The battery of a small AGV lies in a tray on the floor plate. Lips on the tray keep it from sliding lengthwise; this piece keeps it from sliding sideways and jumping out. One per robot, 300 a year.
- Battery: 164 wide, 140 high, 10.5 kg. It stands level with the faces on which this piece rests.
- A foam strip, 40 wide and 3 thick, lies on top of the battery and should be squeezed to 2.
- Two M5 screws come up through floor plate and tray, 101 either side of the battery's middle. Nobody can hold a nut from above.
- Steel cheeks stand 118 either side of the middle.
- Battery changes happen in the field: two screws, no loose parts.
- Dry hall, some dust.

It is a hat-shaped strap: 2 mm DC01, 40 wide like the foam, laser-cut, bent and zinc plated. Four bends need no tool of their own at 300 a year.

Inside it measures 166 by 142. That leaves 1 mm beside the battery on each side, so the strap drops over it easily and still holds it sideways, and 2 mm above it, which squeezes the foam by the third that was asked for. The foam then holds the pack down without rattle and takes up its tolerance in height.

The feet reach 111 from the middle and stay 7 clear of the cheeks. Each has a 6.4 hole for an M5 clinch nut at 101, so the screws are driven from below and no nut has to be held or can get lost. The bends have an inside radius of 2, equal to the sheet.

The part in CadQuery (millimetres):

```python
"""Battery strap."""

import cadquery as cq

BATTERY = (222, 164, 140)
STRAP_T = 2
STRAP_W = 40
STRAP_SCREW_Y = 101
PAD_SQUEEZED = 2
CLINCH = {4: (5.4, 7.9), 5: (6.4, 8.7)}  # shank, body
SIDES = (-1, 1)

side, top, foot = BATTERY[1] / 2 + 1 + STRAP_T / 2, BATTERY[2] + PAD_SQUEEZED + STRAP_T / 2, STRAP_SCREW_Y + 10
inner, outer = STRAP_T, 2 * STRAP_T  # bend radii

# half of the bent sheet, from the middle of the top to the end of the foot and back
strap = (
    cq.Workplane("YZ")
    .moveTo(0, top + STRAP_T / 2)
    .lineTo(side + STRAP_T / 2 - outer, top + STRAP_T / 2)
    .tangentArcPoint((outer, -outer))
    .lineTo(side + STRAP_T / 2, STRAP_T + inner)
    .tangentArcPoint((inner, -inner))
    .lineTo(foot, STRAP_T)
    .lineTo(foot, 0)
    .lineTo(side - STRAP_T / 2 + outer, 0)
    .tangentArcPoint((-outer, outer))
    .lineTo(side - STRAP_T / 2, top - STRAP_T / 2 - inner)
    .tangentArcPoint((-inner, inner))
    .lineTo(0, top - STRAP_T / 2)
    .close()
    .extrude(STRAP_W / 2, both=True)
    .mirror("XZ", union=True)
)

screw_holes = (
    cq.Workplane("XY")
    .pushPoints([(0, s * STRAP_SCREW_Y) for s in SIDES])
    .circle(CLINCH[5][0] / 2)
    .extrude(STRAP_T)
)

result = strap.cut(screw_holes)
```
